We need 1,000 discs a year to close the front of a pump rotor and hold the outer ends of its eight roller pins. From the disc's rear face, which rests on a 14 mm hub shoulder, the 3 mm ground pins reach 3.0 mm in on a 25.3 mm circle, and a hub spigot 9.9 mm across reaches 3.6 mm in at the centre. Each roller presses its pin with up to 17 N, half of it on this disc; the disc must stay within 17 mm of the axis and 9 mm of thickness, a soft tube is slipped over its edge by hand, and its front is wiped with ethanol.

The front is the face that people wipe and slide a tube over, so I keep it plain: every hole is blind. That sets the thickness. The spigot's pocket is 3.8 mm deep and the pin holes 3.6 mm, and a 4.6 mm disc leaves floors of 0.8 and 1.0 mm.

It is turned from 6061-T6 bar and anodised, 33 mm across, with 0.8 mm chamfers so that the tube meets no sharp edge.

The pin holes are reamed to 2.98 mm, which grips the 3 mm pins without screws. The pocket is 10 mm, 0.1 mm over the spigot, so the spigot guides the disc while the pins do the holding. Pin holes and pocket have chamfered mouths, because eight pins have to find their holes at once.

The model, in build123d:

```python
"""Front disc."""

from build123d import *

BREAK, SMALL_BREAK = 0.3, 0.2  # turned edges
DISC_D = 33
DISC_T = 4.6
DISC_CHAMFER = 0.8
ROLLERS = 8
ROLLER_D = 7.7
PITCH_R = (DISC_D - ROLLER_D) / 2
POCKET_D = 10
POCKET_L = 3.8
PIN_HOLE = 2.98
PIN_HOLE_L = 3.6
PIN_PLACES = PolarLocations(PITCH_R, ROLLERS)
UP = (Align.CENTER, Align.CENTER, Align.MIN)


def rims(part, z):
    """The circles of a turned piece at height z, smallest first."""
    return part.edges().filter_by(GeomType.CIRCLE).filter_by_position(Axis.Z, z - 0.01, z + 0.01).sort_by(SortBy.RADIUS)


with BuildPart() as p:
    Cylinder(DISC_D / 2, DISC_T, align=UP)
    chamfer(p.edges().filter_by(GeomType.CIRCLE), DISC_CHAMFER)
    with PIN_PLACES:
        Cylinder(PIN_HOLE / 2, PIN_HOLE_L, align=UP, mode=Mode.SUBTRACT)
    Cylinder(POCKET_D / 2, POCKET_L, align=UP, mode=Mode.SUBTRACT)
    chamfer(rims(p, 0)[:ROLLERS], SMALL_BREAK)
    chamfer(rims(p, 0)[ROLLERS], BREAK)

result = p.part
```
